Design the block that gives an M6 screw its hold in a moulded foam hull. The screw enters an aluminium anchor: a 14 mm round neck that comes up through the block's top, over a hexagon 17 mm across flats and 20 mm long. The block is let in from below, with its top 15 mm under the deck surface and 41.5 to 45 mm of height from there down to the hull's bottom skin, which curves up toward the bow. It must pass 5 N m of tightening torque and the upward pull of a strapped-down 1.6 kg battery box into foam that bears 0.3 MPa. Each board has five, so 1,000 a year.

The foam decides the outside. On a block 66 mm long and 40 mm high, 5 N m presses the long sides with about 5,000 / (2 × 40 × 33² / 3) = 0.17 MPa at the ends, under the 0.3 allowed. A flange round the foot, 74 by 40 mm, takes the upward pull.

A thousand a year of one small shape suits injection moulding in ABS. The block is therefore a box open below, with 2 mm walls and a 2.5 mm roof. The anchor's hexagon sits in a socket with 0.1 mm of play at the roof and, through the draft, 0.5 mm at the mouth, so it can't turn. Ribs 1.8 mm thick carry the torque from the socket to all four walls.

The outside has 1.5° of draft, and the ribs and socket 0.6°. The 40 mm height leaves 1.5 to 5 mm above the skin.

The part in CadQuery (millimetres):

```python
"""Floor block."""

import math
import cadquery as cq

ANCHOR_D = 14
ANCHOR_HEX = 17
ANCHOR_HEX_L = 20
SOCKET_TURN = 30
FLOOR_BLOCK = dict(top=(66, 32, 4), high=40, flange=3)  # top: length, width and corner radius
BLOCK_WALL = 2
BLOCK_PLATE = 2.5
BLOCK_RIB = 1.8
BLOCK_FILLET = 0.8
BLOCK_DRAFT = 1.5
CORE_DRAFT = 0.6
BOND = 0.1


def tan(degrees):
    return math.tan(math.radians(degrees))


def downward(z):
    """A workplane at height z that extrudes down."""
    return cq.Workplane(cq.Plane(origin=(0, 0, z), xDir=(1, 0, 0), normal=(0, 0, -1)))


def hexagon(plane, flats, turn=0):
    return plane.transformed(rotate=(0, 0, turn)).polygon(6, flats / math.cos(math.radians(30)))


def block_rim(size):
    """How far a block's flange stands out from its top."""
    return round(size["high"] * tan(BLOCK_DRAFT)) + size["flange"]


def block_body(size):
    """The outside of a block, from its roof at z = 0 down to its flange."""
    flange = (
        downward(BLOCK_PLATE - size["high"])
        .placeSketch(around(*size["top"], block_rim(size)))
        .extrude(BLOCK_PLATE, taper=-CORE_DRAFT)
    )
    body = (
        downward(0)
        .placeSketch(around(*size["top"]))
        .extrude(size["high"], taper=-BLOCK_DRAFT)
        .union(flange)
    )
    ledge = body.faces("|Z").faces(">Z[1]").val()
    return body.newObject(ledge.innerWires()).edges().fillet(BLOCK_FILLET)


def around(w, length, r, more=0):
    return cq.Sketch().rect(w + 2 * more, length + 2 * more).vertices().fillet(r + more)


size = FLOOR_BLOCK

length, width, _ = size["top"]
cavity = (
    downward(-BLOCK_PLATE)
    .placeSketch(around(*size["top"], -BLOCK_WALL))
    .extrude(size["high"], taper=-BLOCK_DRAFT)
)
block = block_body(size).cut(cavity)

for rib in ((length - BLOCK_WALL, BLOCK_RIB), (BLOCK_RIB, width - BLOCK_WALL)):
    block = block.union(downward(-BLOCK_PLATE).rect(*rib).extrude(ANCHOR_HEX_L, taper=CORE_DRAFT))

boss = hexagon(downward(-BLOCK_PLATE), ANCHOR_HEX + 2 * BLOCK_PLATE, SOCKET_TURN).extrude(
    ANCHOR_HEX_L, taper=CORE_DRAFT
)
# the socket is widest at its mouth
mouth = cq.Workplane("XY", origin=(0, 0, -BLOCK_PLATE - ANCHOR_HEX_L))
socket = hexagon(
    mouth, ANCHOR_HEX + BOND + 2 * ANCHOR_HEX_L * tan(CORE_DRAFT), SOCKET_TURN
).extrude(ANCHOR_HEX_L, taper=CORE_DRAFT)
hole = downward(0).circle(ANCHOR_D / 2 + BOND).extrude(size["high"])
block = block.union(boss).cut(socket).cut(hole)

cells = block.faces("|Z").faces(">Z[-2]").filter(lambda cell: not cell.innerWires())
result = cells.edges().fillet(BLOCK_FILLET)
```
